A servo in the wing moves the aileron through a pushrod, and this part is the lever on the aileron. Sizes in mm from the hinge line: y back, z up from the aileron's underside. The hinge itself lies at z = 1.3.

- The pushrod's ball joint, on an M3 screw, sits at y = 3, z = −20.
- The aileron is hollow: a sole 0.8 thick, a spar with its rear face at y = 9, and a top skin whose inside falls from z = 14 at y = 9 to z = 9.4 at y = 26.
- The sole may be slotted behind the spar.
- Load: the stalled servo gives 1.1 N m on a 17 mm arm, so 65 N along the pushrod, either way.
- Travel ±20°, in the open air.
- 120 needed per year.

Plastic 0.8 mm thick cannot hold a lever by itself, so the load must spread over sole, skin and spar. I make the horn a flat blade whose root fills the aileron's whole depth. It passes through a slot in the sole, is 17 mm long, follows the slope of the top skin and butts against the spar. Shoulders of 5 mm at both ends seat on the sole's underside, set the depth and take the push.

Below, the blade leans forward to the ball joint, 21.5 mm from the hinge. Against the 17 mm servo arm that gains a little torque.

The load is 65 N × 20 mm = 1.3 N m at the sole. On a root 17 mm deep and 3.04 mm thick that is only 9 MPa, so the thickness is there for sideways stiffness and glue area. 6061 sheet is cut on the laser, and the 3 mm hole is drilled in a jig, since play there would reach the aileron.

CAD program (build123d, mm):

```python
"""Aileron horn. The blade is drawn with x forward from the hinge line and y up from the aileron's underside: the brief's y = 3, z = -20 is (-3, -20) here."""

import math
from functools import cache
from build123d import *

BOND = 0.1  # epoxy line
ALU_MID = 3.04
SKIN = 0.8
HALF_SPAN, JOINT_X, TIP_CAP_X = 1650, 356, 1636
ROOT_LE, ROOT_TE, TIP_LE, TIP_TE = 195, -110, 75, -90
NOSE_RISE = 0.04
CAMBER = 0.275
EDGE = 2 * SKIN + BOND  # trailing edge
HINGE_Y = -40
HINGE_T = 1
HINGE_Z = SKIN + HINGE_T / 2
END_GAP = 1.5
AILERON_X, AILERON_HORN_X = 870, 1148
HORN_PIN = (-3, -20)
HORN_SLOT = (-26, -9.1)
INSIDE = SKIN + BOND
AILERON_ENDS = (AILERON_X + END_GAP, TIP_CAP_X - END_GAP)
CUT = Mode.SUBTRACT


def steps(a, b, n=12):
    return [a + (b - a) * k / n for k in range(n + 1)]


def contour(*runs):
    """A closed wire through corners (points), splines (lists of points) and ready edges."""
    edges, ends = [], []
    for run in runs:
        if isinstance(run, list):
            run = Edge.make_spline([Vector(p) for p in run], parameters=steps(0, 1, len(run) - 1))
        start, end = (run @ 0, run @ 1) if isinstance(run, Edge) else (Vector(run), Vector(run))
        if ends and (start - ends[-1]).length > 1e-5:
            edges.append(Edge.make_line(ends[-1], start))
        if isinstance(run, Edge):
            edges.append(run)
        ends += [start, end]
    if (ends[0] - ends[-1]).length > 1e-5:
        edges.append(Edge.make_line(ends[-1], ends[0]))
    return Wire(edges)


def region(*runs):
    face = Face(contour(*runs))
    return face if face.normal_at().Z > 0 else -face


def rounded(*corners):
    """A polygon of corners (x, y) or (x, y, radius)."""
    face = region(*(c[:2] for c in corners))
    for x, y, radius in (c for c in corners if len(c) > 2 and c[2]):
        face = face.fillet_2d(radius, [face.vertices().sort_by_distance((x, y, 0))[0]])
    return face


def holes(d, *centres):
    with Locations(*centres):
        Circle(d / 2, mode=CUT)


def chord_y(x, fraction):
    """y at that fraction of the outer panel's chord."""
    out = (x - JOINT_X) / (HALF_SPAN - JOINT_X)
    front, back = ROOT_LE + (TIP_LE - ROOT_LE) * out, ROOT_TE + (TIP_TE - ROOT_TE) * out
    return front + (back - front) * fraction


def wing_top(x=JOINT_X):
    chord = chord_y(x, 0) - chord_y(x, 1)
    return lambda s: Vector(chord_y(x, s * s), chord * (1 - s * s) * (NOSE_RISE + CAMBER * s) + EDGE * s * s)


def aileron_size(x):
    """Chord, and radius of the gap strip about the hinge."""
    hinge = Vector(HINGE_Y, HINGE_Z)
    return HINGE_Y - chord_y(x, 1), min((wing_top(x)(s) - hinge).length for s in steps(0.75, 0.95, 200))


def aileron_at(x):
    """The same, on the straight taper between the aileron's ends."""
    out = (x - AILERON_ENDS[0]) / (AILERON_ENDS[1] - AILERON_ENDS[0])
    return [a + (b - a) * out for a, b in zip(*map(aileron_size, AILERON_ENDS))]


def on_lip(radius, angle):
    """A point round the hinge, angle degrees forward of upright."""
    return Vector(0, HINGE_Z) + Vector(0, radius).rotate(Axis.Z, -angle)


def surface_slope(chord, radius):
    """Degrees by which the top falls from the gap strip to the trailing edge."""
    rise = EDGE - HINGE_Z
    return math.degrees(math.asin(radius / math.hypot(chord, rise)) - math.atan2(rise, chord))


def surface_top(size, y, depth):
    slope = surface_slope(*size)
    touch = on_lip(size[1] - depth, -slope)
    return touch.Y + (y - touch.X) * math.tan(math.radians(slope))


def horn(size):
    (back, front), (y, z) = HORN_SLOT, HORN_PIN
    with BuildPart() as blade:
        with BuildSketch():
            add(rounded((front, surface_top(size, front, INSIDE)), (back, surface_top(size, back, INSIDE)), (back, -BOND), (back - 5, -BOND), (back - 5, -2.5),
                        (y - 2, z - 5, 5), (y + 5, z - 5, 4.5), (y + 5, z + 2, 5), (front + 5, -BOND), (front, -BOND)))
            holes(3, HORN_PIN)
        extrude(amount=ALU_MID / 2, both=True)
    return blade.part


@cache
def make_aileron_horn():
    return horn(aileron_at(AILERON_HORN_X))


result = make_aileron_horn()
```
